At the tail of a quadcopter sits a tilting antenna mount. This part is its fixed half and should soak up knocks to the antennas. Datum: x from the centreline, y forward, z up from the deck.
- Two posts, 4.6 mm thick and 22 mm tall, stand at (±13, −70) between deck and roof plate.
- The mount turns on a 7 mm steel tube along x, at y −80.5, z 7.9. Its slot is 4.6 mm wide, x −2.3 to 2.3, with a roof 8.4 mm from the tube's axis.
- A steel notch plate shares that slot, x 0.8 to 2.3. Its flat heel, z 1.4 to 12.4, needs a stop at y −72.
- Three thin leads cross to the mount under the roof plate; leave them 6 mm.

The mount weighs 30 g with its gear and pulls with 1.4 N at full thrust. 1,500 a year.

Because it should absorb knocks, I mould it in TPU, with 1° of draft on the web and the sleeves, both ways from a parting at the tube's height. The tongue's sides, the slot and the bores are straight; TPU is soft enough to come off the steel there.

- **Sleeves:** 7.4 mm outside and 15 mm tall, bored 4.35 mm, so they grip the 4.6 mm posts and need no screws of their own.
- **Web:** 4 mm thick, it joins the sleeves and puts its back at y −72, where the notch plate's heel rests. At 13 mm high it reaches past the heel's top and leaves 9 mm above for the leads. A slot, 17 × 3.5 mm, passes through it; the heel bears above and below the slot.
- **Tongue:** 3.1 mm thick, x −2.3 to 0.8. With the 1.5 mm notch plate it fills the mount's 4.6 mm slot, so the mount can't wobble sideways.
- **Eye:** 11 mm across with a 7 mm bore for the tube. Its 5.5 mm radius stays clear of the slot's roof at 8.4 mm, so the mount turns freely.

The model, in build123d:

```python
"""Tail base. Here z counts from the ground under the quadcopter's feet, so the deck lies at z 23.6."""

import math
from build123d import *

UP = (Align.CENTER, Align.CENTER, Align.MIN)
FOOT_H = 14
ARM_T = 7
PLATE_T = 2.5
SHIM_T = 0.1
LOCATOR_T = ARM_T + 2 * SHIM_T
Z_ARM = FOOT_H
Z_FLOOR = Z_ARM - SHIM_T
Z_CENTRAL = Z_FLOOR + LOCATOR_T
Z_DECK = Z_CENTRAL + PLATE_T
GRIP = 0.25
DRAFT = 1
POST_X = 13
TAIL_POST = -70
THIN_POST_D = 4.6
TAIL_HINGE = (-80.5, 31.5)
BASE_H, BASE_SLEEVE_D, BASE_WEB, BASE_WEB_H, BASE_WINDOW, TONGUE_R = 15, 7.4, 4, 13, (17, 3.5), 5.5
SLOT_HALF = 2.3
SPACER_D = 7
RATCHET_T = 1.5


def sin(degrees):
    return math.sin(math.radians(degrees))


def cos(degrees):
    return math.cos(math.radians(degrees))


def outline(corners, plane=Plane.XY):
    """A sketch through corners (x, y, radius)."""
    points, bends = [Vector(*c[:2]) for c in corners], []
    for k, (here, corner) in enumerate(zip(points, corners)):
        back, on = (points[k - 1] - here).normalized(), (points[(k + 1) % len(points)] - here).normalized()
        radius, half = sum(corner[2:]), back.get_angle(on) / 2
        tangent, bulge = radius * cos(half) / sin(half), radius / sin(half) - radius
        bends.append([here + back * tangent, here + (back + on).normalized() * bulge, here + on * tangent] if radius else [here])
    edges = []
    for before, bend in zip(bends[-1:] + bends, bends):
        edges.append(Edge.make_line(before[-1], bend[0]))
        if len(bend) > 1:
            edges.append(Edge.make_three_point_arc(*bend))
    with BuildSketch(plane) as sketch:
        add(Face(Wire(edges)))
    return sketch.sketch


def pairs(x, *ys):
    return [(s * x, y) for y in ys for s in (1, -1)]


def drilled(points, d):
    with BuildSketch() as holes:
        with Locations(*points):
            Circle(d / 2)
    return holes.sketch


def across(corners, x0, x1):
    """An outline in y, z, drawn out from x0 to x1."""
    with BuildPart() as prism:
        extrude(outline(corners, Plane.YZ.offset(x0)), x1 - x0, dir=(1, 0, 0))
    return prism.part


def drafted(sketch, up, down):
    """Drawn out both ways from a mould's parting, where the sketch lies."""
    with BuildPart() as prism:
        for amount in (up, -down):
            extrude(sketch, amount, taper=DRAFT)
    return prism.part


def pin(at, d, x0, x1):
    """A round bar along x through (y, z)."""
    with BuildPart() as bar:
        with BuildSketch(Plane.YZ.offset(x0)):
            add(drilled([at], d))
        extrude(amount=x1 - x0)
    return bar.part


WEB_BACK = TAIL_POST - BASE_WEB / 2
RATCHET_X = SLOT_HALF - RATCHET_T


def base_window():
    with BuildPart() as window:
        with BuildSketch(Plane.XZ.offset(-WEB_BACK)):
            with Locations((0, TAIL_HINGE[1])):
                SlotOverall(*BASE_WINDOW)
        extrude(amount=-30)
    return window.part


y, z = TAIL_HINGE
tongue = [(TAIL_POST, z - TONGUE_R), (TAIL_POST, Z_DECK + BASE_WEB_H), (WEB_BACK, Z_DECK + BASE_WEB_H), (y, z + TONGUE_R), (y, z - TONGUE_R)]
with BuildPart() as base:
    with BuildSketch(Plane.XY.offset(z)) as web:
        with Locations((0, TAIL_POST)):
            Rectangle(2 * POST_X, BASE_WEB)
    add(drafted(web.sketch, Z_DECK + BASE_WEB_H - z, z - Z_DECK))
    add(drafted(Plane.XY.offset(z) * drilled(pairs(POST_X, TAIL_POST), BASE_SLEEVE_D), Z_DECK + BASE_H - z, z - Z_DECK))
    with Locations(*[(x, v, Z_DECK) for x, v in pairs(POST_X, TAIL_POST)]):
        Cylinder((THIN_POST_D - GRIP) / 2, BASE_H, align=UP, mode=Mode.SUBTRACT)
    add(across(tongue, -SLOT_HALF, RATCHET_X))
    add(base_window(), mode=Mode.SUBTRACT)
    add(pin(TAIL_HINGE, 2 * TONGUE_R, -SLOT_HALF, RATCHET_X))
    add(pin(TAIL_HINGE, SPACER_D, -SLOT_HALF, RATCHET_X), mode=Mode.SUBTRACT)

result = base.part
```
